Each slot of a motor's stator must be closed after winding, so that no wire can come out and touch the rotor.

- Stack 90 mm long; the slot's insulating liner stands 3 mm out at each end
- Slot mouth 2.2 mm wide; behind it, at 15.8 mm radius, the lined slot is 4.1 mm wide, and each side spreads outward by 15°
- The liner is open toward the mouth; wire must find no gap past its edges
- The piece is pushed in lengthwise behind the coil, then varnished in place
- Takes as little of the wire's room as possible
- Class F winding temperatures
- 36,000 a year

The mouth could be closed by a solid bar, but that would take room from the copper. A folded film does it with 0.25 mm. The material is a polyester insulating laminate, die-cut flat and folded hot over a form into a channel.

The channel's web is 4.1 mm wide across the 2.2 mm mouth, so it overlaps the tooth tips by nearly 1 mm at each side, about half of that flat, and resists being pushed through. Its legs follow the slot's sloping sides and reach 2.5 mm deep inside the liner. That lap closes the liner's open edges and gives the wire no straight way out.

The bends have an inside radius of 0.4 mm, which the film takes without cracking. At 96 mm the wedge is as long as the liner and covers the wire where it leaves the iron.

The model, in OpenSCAD:

```openscad
// Slot wedge.

$fn = 96;

STACK_L = 90;
SLOTS = 12;
TOOTH_W = 3.7;
SLOT_PITCH = 360 / SLOTS;
SLOT_IN = 15.8;
SLOT_OUT = 23.3;
LINER_T = 0.25;
CUFF = 3;
// the wedge is a channel of the liner's film, whose legs lie inside the liner's
WEDGE_LAP = 2.5;
WEDGE_BEND_R = 0.4;

// From a slot's middle to its flank, u from the axis: the teeth have parallel sides.
function slot_half_width(u, inset = 0) =
    u * tan(SLOT_PITCH / 2) - (TOOTH_W / 2 + inset) / cos(SLOT_PITCH / 2);

// A slot along +x from start outward, less inset at its flanks and its bottom.
module slot_shape(start, inset = 0) {
    end = SLOT_OUT - inset;
    v_start = slot_half_width(start, inset);
    v_end = slot_half_width(end, inset);
    polygon([[start, -v_start], [end, -v_end], [end, v_end], [start, v_start]]);
}

// The room inside the liner, less inset, with the wedge's bends at its corners.
module lined_slot(inset) {
    r = WEDGE_BEND_R + LINER_T - inset;
    offset(r = r)
        offset(delta = -r)
            slot_shape(SLOT_IN + inset, LINER_T + inset);
}

module wedge_section() {
    difference() {
        lined_slot(0);
        lined_slot(LINER_T);
        translate([SLOT_IN + WEDGE_LAP, -SLOT_OUT / 2])
            square(SLOT_OUT);
    }
}

linear_extrude(height = STACK_L + 2 * CUFF)
    wedge_section();
```
